We need the body of an endless track for a trailer mover that works on concrete, gravel and grass and turns by skidding. Datum: the belt's inner edge, z outward across it.
- Two toothed drums, 400 mm apart, carry it at radius 57.5. Each has 28 gaps, 4.3 deep, 7.6 wide at the top and 4.6 at the floor.
- The drums have two grooves for guidance, 13 wide and 9 deep, centred at z 25 and 98. Rollers run at z 0 to 18 and 105 to 140, which must be smooth.
- Reinforcement: an endless steel cord ply, 1,173 mm round, 144 wide and 1 thick, its middle at radius 59.4 on the drums.
- A flange disc stands at z −1.5 and a cover's rim at z 154.
- Nothing may pass radius 78 round the drums.
- Pull 2.65 kN; ground load up to 2.3 kN at a drum.
- 1,000 a year.

The track must flex round small drums and grip, so it is natural rubber, moulded as a loop over the cord ply. Eight small ribs in the mould at each edge hold the ply at its radius; they leave marks 2 × 10 mm, 1.4 mm deep. Those at the inner edge lie in a roller's path, at z 0 to 10, but a roller of 36 mm sinks only 0.03 mm into a slot 2 mm wide, and runs on unbroken rubber beside it.

The belt is 152 mm wide, which gives the ply 4 mm of rubber at both edges and leaves 2 mm to the cover. Its body is 4.5 mm thick. Inside are 88 drive ribs, 4 mm high, between the two groove lines only, so they stay out of the rollers' paths. The horns are 8 mm high and 12 mm wide, which leaves 0.5 mm to each side of the groove. They alternate between the two rows and stand midway between ribs, where the drum has a full tooth on both sides.

Outside are 44 rows of lugs, 8 mm high, each of three blocks 57, 42 and 35 mm long. Every second row is reversed, so the gaps don't line up. The lugs reach 70 mm from the drum's axis.

The model, in CadQuery:

```python
"""Track belt."""

import cadquery as cq

WHEEL_X = 200
BELT_W = 152
BELT_LAND_R, BELT_BACK_R, LUG_H = 57.5, 62, 8
LUG_BASE, LUG_TOP, LUG_GAP, LUG_RAMP, LUG_EDGE_H = 13, 8, 9, 9, 6
LUG_BLOCKS = (57, 42, 35)
WHEEL_TEETH, RUN_TEETH = 28, 30
COG_H = 4
COG_BASE = 7
COG_TOP = 4
HORN_ROWS = (25, 98)
HORN_H = 8
HORN_BASE = 9
HORN_TOP = 5
HORN_W = 12
HORN_TIP_W = 9
CORD_R, CORD_T, CORD_COVER = 59.4, 1, 4  # the cords lie on the cogs' pitch line, with rubber over both edges
CORD_REST_W, CORD_REST_L, CORD_RESTS = 2, 10, 8  # marks of the ribs on which the cords lie in the mould


def both_sides(half):
    """The corners of one half and of their mirror image in the y axis."""
    return half + [(-x, y) for x, y in half[::-1]]


def on_belt(teeth):
    """The place on the belt's land so many teeth on from the middle of the upper run; its y points outward."""
    half = RUN_TEETH + WHEEL_TEETH / 2
    laps, t = divmod(teeth + RUN_TEETH / 2, half)
    if t <= RUN_TEETH:
        place = cq.Location((WHEEL_X * (2 * t / RUN_TEETH - 1), BELT_LAND_R, 0))
    else:
        angle = -(t - RUN_TEETH) * 360 / WHEEL_TEETH
        place = cq.Location((WHEEL_X, 0, 0), (0, 0, 1), angle) * cq.Location((0, BELT_LAND_R, 0))
    return cq.Location((0, 0, 0), (0, 0, 1), 180 * laps) * place


def around_belt(part, teeth):
    """Copies of a part at these teeth of the belt."""
    return cq.Compound.makeCompound([part.val().moved(on_belt(k)) for k in teeth])


def loop(radius, height):
    """A solid slot around both wheels."""
    return cq.Workplane("XY").slot2D(2 * WHEEL_X + 2 * radius, 2 * radius).extrude(height)


def lug_row(blocks):
    """Tread blocks across the belt; the outer ones ramp down to its edges."""
    back, root, slope = BELT_BACK_R - BELT_LAND_R, 1, (LUG_BASE - LUG_TOP) / 2 / LUG_H
    low, top = back - root, back + LUG_H
    row = cq.Workplane("ZY")
    start = 0
    for length in blocks:
        end, lean = start + length, slope * LUG_H
        first = [(0, low), (0, back + LUG_EDGE_H), (LUG_RAMP, top)] if start == 0 else [(start, low), (start + lean, top)]
        last = [(end - LUG_RAMP, top), (end, back + LUG_EDGE_H), (end, low)] if end == BELT_W else [(end - lean, top), (end, low)]
        row = row.polyline(first + last).close()
        start = end + LUG_GAP
    section = both_sides([(LUG_BASE / 2 + slope * root, low), (LUG_TOP / 2, top)])
    return row.extrude(LUG_BASE, both=True).intersect(
        cq.Workplane("XY").polyline(section).close().extrude(BELT_W)
    )


def cog():
    section = both_sides([(COG_BASE / 2 + (COG_BASE - COG_TOP) / 2 / COG_H, 1), (COG_TOP / 2, -COG_H)])
    return (
        cq.Workplane("XY", origin=(0, 0, HORN_ROWS[0]))
        .polyline(section)
        .close()
        .extrude(HORN_ROWS[1] - HORN_ROWS[0])
    )


def guide_horn():
    """It stands on the land midway between two cogs, where the drum has a full tooth on both sides of its groove."""
    def section(base, top):
        return both_sides([(base / 2 + (base - top) / 2 / HORN_H, 1), (top / 2, -HORN_H)])

    along = cq.Workplane("XY").polyline(section(HORN_BASE, HORN_TOP)).close().extrude(HORN_W, both=True)
    across = cq.Workplane("ZY").polyline(section(HORN_W, HORN_TIP_W)).close().extrude(HORN_BASE, both=True)
    return along.intersect(across)


def belt_room():
    """What the belt encloses."""
    teeth = range(2 * RUN_TEETH + WHEEL_TEETH)
    room = loop(BELT_LAND_R, BELT_W).cut(around_belt(cog(), teeth))
    for first, z in enumerate(HORN_ROWS):
        horn = guide_horn().translate((0, 0, z))
        room = room.cut(around_belt(horn, [k + 0.5 for k in teeth[first::2]]))
    for z in (0, BELT_W - CORD_REST_L):
        rest = (
            cq.Workplane("XY", origin=(0, 0, z))
            .rect(CORD_REST_W, 2 * (CORD_R - BELT_LAND_R))
            .extrude(CORD_REST_L)
        )
        rests = around_belt(rest, teeth[::len(teeth) // CORD_RESTS])
        room = room.union(loop(CORD_R - CORD_T / 2, BELT_W).intersect(rests))
    return room


def belt_tread():
    """The belt with its inside filled."""
    rows = range(0, 2 * RUN_TEETH + WHEEL_TEETH, 2)
    tread = loop(BELT_BACK_R, BELT_W)
    for first, blocks in enumerate((LUG_BLOCKS, LUG_BLOCKS[::-1])):
        tread = tread.union(around_belt(lug_row(blocks), rows[first::2]))
    return tread


def make_cord_ply():
    """The steel cords that carry the belt's pull."""
    height = BELT_W - 2 * CORD_COVER
    return (
        loop(CORD_R + CORD_T / 2, height)
        .cut(loop(CORD_R - CORD_T / 2, height))
        .translate((0, 0, CORD_COVER))
    )


result = belt_tread().cut(belt_room()).cut(make_cord_ply())
```
